A toy claw has one jaw that a spring moves and one that stays where the child sets it. Yours is the front half of the second; its back half joins at the seam.

From the seam, along the 4.4 mm pin: the sprung jaw's knuckle, 5.4 mm in radius, ends at 4.0 mm. The wrist's ear begins at 6.6 mm. That ear is springy and carries a V-shaped rib, 0.25 mm high. The jaw should click on it every 15 degrees, 30 degrees each way, and hold against the 6 N mm that a 10 g play piece and the claw's own weight put on it.

Facing it are three teeth of a row of five, pitch 3.6 mm, from 25 to 43 mm out from the pin and 3.4 mm high, centred on the closing line. A child presses both jaws apart from behind the pin. The spring, of 0.7 mm wire, is coiled round the pin to a mean diameter of 6.8 mm. Its leg reaches 9 mm sideways into your jaw's back half, 1.9 mm from the seam and 3.4 mm in front of the pin's axis. We need 200,000 a year.

This jaw must sit outside the other one's knuckle and lock to the ear, so its own knuckle takes the space between: from 4.3 to 6.25 mm, with 0.3 mm of play. A ring on its outer face adds 0.35 mm and meets the ear at 6.6 mm. The ring has 24 grooves, one every 15 degrees. The ear's rib drops into them and should hold about 25 N mm, still to be tested, against the 6 N mm needed.

Below the knuckle a round relief clears the other jaw's by 0.3 mm or more. There the two mould halves shut on each other, so its side leans by 3 degrees.

Two teeth fill the gaps between the three opposite, each flank 0.3 mm back from its pitch line. A lever behind the pin takes the finger that works against the thumb.

The half shell is moulded in ABS with 1.5 mm walls and 1 degree of draft. The lever's flat faces have it too: straight, they would drag along the mould for about 3.5 mm up from the seam. They are 3.2 mm apart at the seam, to meet the back half's, and lean in from there. So do the sides of the slot for the spring's leg, 2.6 mm deep, which narrows from 1.2 to 1.1 mm. The pin's hole and the dowels are short and stay straight for their fit. Two dowels place it on the back half for cementing.

The part in CadQuery (millimetres):

```python
"""Fixed jaw."""

from math import acos, atan2, cos, hypot, radians, sin, tan
import cadquery as cq

WALL = 1.5
FREE_DRAFT = 1.0  # faces that fit nothing
SHUT_OFF = 3  # faces that run on where the mould's halves shut on each other
LEAD = 0.4  # depth of the funnel that leads the pin in
ROOT_PIN = 31
EYE_D = 4.6
FUNNEL_ANGLE = 35
RING_HIGH, RING_EDGE, RING_LEAD = 0.35, 0.8, 0.6  # the grooved ring
CLICK, CLICK_WIDTH, CLICK_LENGTH = 0.25, 1.1, 2  # the wrist's ear is bent only between two clicks, so it takes no set
CLAW_CLICK = 15
CLAW_LENGTH, CLAW_WIDTH, CLAW_THICK, CLAW_TIP = 43, 34, 12.5, 9
CLAW_HEEL, CLAW_SHOULDER, CLAW_ROOT = 6, 25, (-1.5, 5)
WINDOW_FROM, WINDOW_TO, WINDOW_WIDTH = 5.5, 21.7, 14.4
JAW_TEETH, JAW_TOOTH, JAW_TOOTH_HEIGHT, JAW_GAP, JAW_EDGE = 5, 3.6, 3.4, 0.3, 0.6
KNUCKLE_R, KNUCKLE, KNUCKLE_PLAY = 5.4, 4, 0.3  # the jaws interleave on the claw's pin
SPRING_WIRE = 0.7
SPRING_D = 6.8
SPRING_LEG = 9
SPRING_ROOM, LEG_SLOT = 5.2, 1.2
LEVER_AT, LEVER_ANGLE, LEVER_LENGTH, LEVER_THICK, LEVER_HIGH = (3.8, 13.6), 146, 10, 3.2, 9.6
MOCK_SCREWS = ((30, 7.4, 4.4), (16.5, 12.1, 4.4), (4.3, 7.4, 3))  # x, y, diameter
DOWEL_D, DOWEL_LENGTH, CEMENT_GAP = 2.2, 3, 0.2


def ear(root, rise, radius, plane):
    """A lug that tapers from its root to a round eye."""
    angle = atan2(-rise, root / 2) + acos(radius / hypot(root / 2, rise))
    x, y = radius * cos(angle), rise + radius * sin(angle)
    return (
        cq.Workplane(plane)
        .moveTo(root / 2, 0)
        .lineTo(x, y)
        .threePointArc((0, rise + radius), (-x, y))
        .lineTo(-root / 2, 0)
        .close()
    )


def slope(height, angle=FREE_DRAFT):
    return height * tan(radians(angle))


def drafted(sketch, height, angle=FREE_DRAFT):
    """A sketch drawn up along z, its sides leaning in."""
    return cq.Workplane("XY").placeSketch(sketch).extrude(height, taper=angle)


def cone(bottom, top, height, at=(0, 0, 0)):
    """A cone that stands on a point."""
    return cq.Workplane(obj=cq.Solid.makeCone(bottom, top, height, cq.Vector(*at)))


def eye_room(face, funnel=LEAD):
    """Half the room of a hinge pin, from the middle along z, with a funnel in the face that lies that high."""
    r = EYE_D / 2
    mouth = r + slope(funnel, FUNNEL_ANGLE)
    return (
        cq.Workplane("XZ")
        .polyline([(0, 0), (r, 0), (r, face - funnel), (mouth, face), (mouth, ROOT_PIN), (0, ROOT_PIN)])
        .close()
        .revolve(360, (0, 0), (0, 1))
    )


def click_ring(width, thick, step):
    """The grooved ring on the upper face of an inner part of that size; its sloping side leads it in beside the wrist's ear."""
    r, face = width / 2 - RING_EDGE, thick / 2 + RING_HIGH
    groove = (
        cq.Workplane("YZ", origin=(r - CLICK_LENGTH, 0, 0))
        .polyline([(0, face - CLICK), (CLICK_WIDTH, face + CLICK), (-CLICK_WIDTH, face + CLICK)])
        .close()
        .extrude(CLICK_LENGTH + RING_EDGE)
    )
    ring = cone(r + RING_LEAD, r, RING_LEAD, (0, 0, face - RING_LEAD))
    for angle in range(0, 360, step):
        ring = ring.cut(groove.rotate((0, 0, 0), (0, 0, 1), angle))
    return ring


def heel(y):
    """Where the slanting back of the jaw lies, that far from the middle."""
    return CLAW_HEEL + (CLAW_ROOT[0] - CLAW_HEEL) * (CLAW_WIDTH / 2 - y) / (CLAW_WIDTH / 2 - CLAW_ROOT[1])


def jaw_hollow(inset):
    """Plan of a jaw's hollow, that far inside its walls."""
    y, root = WINDOW_WIDTH / 2, JAW_TOOTH_HEIGHT / 2
    point = CLAW_SHOULDER + (CLAW_LENGTH - CLAW_SHOULDER) * (CLAW_WIDTH - 2 * root) / (CLAW_WIDTH - CLAW_TIP)
    corners = [
        (heel(y), y), (WINDOW_TO, y), (WINDOW_TO, root), (point, root),
        (CLAW_SHOULDER, CLAW_WIDTH / 2), (CLAW_HEEL, CLAW_WIDTH / 2),
    ]
    walls = cq.Wire.makePolygon([cq.Vector(*p) for p in corners], close=True)
    return cq.Sketch().face(walls.offset2D(-inset, "intersection")[0]).vertices().fillet(0.8).reset()


half, y, gap = CLAW_THICK / 2, WINDOW_WIDTH / 2, JAW_GAP / 2
first = CLAW_LENGTH - JAW_TEETH * JAW_TOOTH
teeth, level = [(WINDOW_TO, gap)], gap
for k in range(JAW_TEETH):
    new = JAW_TOOTH_HEIGHT / 2 * (1 if k % 2 == 0 else -1)
    x = first + k * JAW_TOOTH + (JAW_GAP if new < level else -JAW_GAP)
    teeth += [(x, level), (x, new)]
    level = new

out, lean = LEVER_THICK / 2, slope(LEVER_HIGH)  # the flat faces are drafted, and LEVER_THICK apart at the seam
flats = [(-out - lean, -LEVER_HIGH), (out + lean, -LEVER_HIGH), (out - lean, LEVER_HIGH), (lean - out, LEVER_HIGH)]
lever = (
    ear(
        LEVER_HIGH + 0.2, LEVER_LENGTH - LEVER_HIGH / 2 + WALL, LEVER_HIGH / 2,
        cq.Plane(origin=(0, 0, 0), xDir=(0, 0, -1), normal=(0, -1, 0)),
    )
    .extrude(LEVER_THICK, both=True)
    .intersect(cq.Workplane("YZ").polyline(flats).close().extrude(2 * LEVER_LENGTH, both=True))
    .edges()
    .filter(lambda e: e.Center().x > 0.1 and abs(e.Center().y) > 1)
    .fillet(LEVER_THICK / 2 - 0.3)
    .intersect(cq.Workplane("XY").box(4 * LEVER_LENGTH, 4 * LEVER_LENGTH, LEVER_HIGH, centered=(True, True, False)))
    .translate((-WALL, 0, 0))
    .rotate((0, 0, 0), (0, 0, 1), LEVER_ANGLE)
    .translate((*LEVER_AT, 0))
)

# the toothed plate, and the root that runs from it to the knuckle
corners = [
    (heel(y), y), (WINDOW_TO, y), *teeth, (CLAW_LENGTH, level), (CLAW_LENGTH, CLAW_TIP / 2),
    (CLAW_SHOULDER, CLAW_WIDTH / 2), (CLAW_HEEL, CLAW_WIDTH / 2),
]
plate = (
    cq.Sketch()
    .polygon([*corners, corners[0]])
    .vertices(">Y")
    .fillet(3)
    .reset()
    .vertices(cq.selectors.BoxSelector((WINDOW_TO - 1, -CLAW_WIDTH, -1), (CLAW_LENGTH + 1, y + 1, 1)))
    .fillet(0.75)
    .reset()
)
root = cq.Sketch().polygon([
    (2, 2), (WINDOW_FROM, 4), (WINDOW_FROM, y + 4), (heel(y + 4), y + 4), CLAW_ROOT, (CLAW_ROOT[0], 2), (2, 2),
])
jaw = drafted(plate, half).union(drafted(root, half)).edges(">Z").fillet(JAW_EDGE)
jaw = jaw.union(lever).cut(drafted(jaw_hollow(WALL), half - WALL))

# room for the other jaw's knuckle
r, low = KNUCKLE_R + JAW_GAP, KNUCKLE + KNUCKLE_PLAY
jaw = jaw.cut(cone(r + slope(low, SHUT_OFF), r, low))
jaw = jaw.union(cone(KNUCKLE_R, KNUCKLE_R - slope(half - low), half - low, (0, 0, low)))
jaw = jaw.union(click_ring(2 * KNUCKLE_R, CLAW_THICK, CLAW_CLICK))
jaw = jaw.cut(eye_room(half + RING_HIGH))

# a slot for one leg of the spring, cut alike in both halves of a jaw though the leg lies in only one
jaw = jaw.cut(
    cq.Workplane("XY")
    .moveTo((SPRING_D + SPRING_WIRE - LEG_SLOT) / 2, (SPRING_LEG + 0.6) / 2)
    .rect(LEG_SLOT, SPRING_LEG + 0.6)
    .extrude(SPRING_ROOM / 2, taper=FREE_DRAFT)
)

for x, y, d in MOCK_SCREWS:
    jaw = jaw.cut(cq.Workplane(obj=cq.Solid.makeTorus(d / 2, 0.25, cq.Vector(x, y, half), cq.Vector(0, 0, 1))))
    for turn in (45, -45):
        slot = cq.Workplane("XY").box(0.6 * d, 0.6, 0.6).rotate((0, 0, 0), (0, 0, 1), turn)
        jaw = jaw.cut(slot.translate((x, y, half)))

for x, y, _ in MOCK_SCREWS[:2]:  # two dowels locate the halves, which are cemented together
    d = DOWEL_D + 1
    jaw = jaw.union(cone(d / 2 - slope(half), d / 2, half - WALL, (x, y, 0)))
    jaw = jaw.union(
        cq.Workplane("XY", origin=(x, y, 0)).circle((DOWEL_D - CEMENT_GAP) / 2).extrude(DOWEL_LENGTH, both=True)
    )
jaw = jaw.edges("<Z").chamfer(0.3)

result = jaw.mirror("XZ")
```
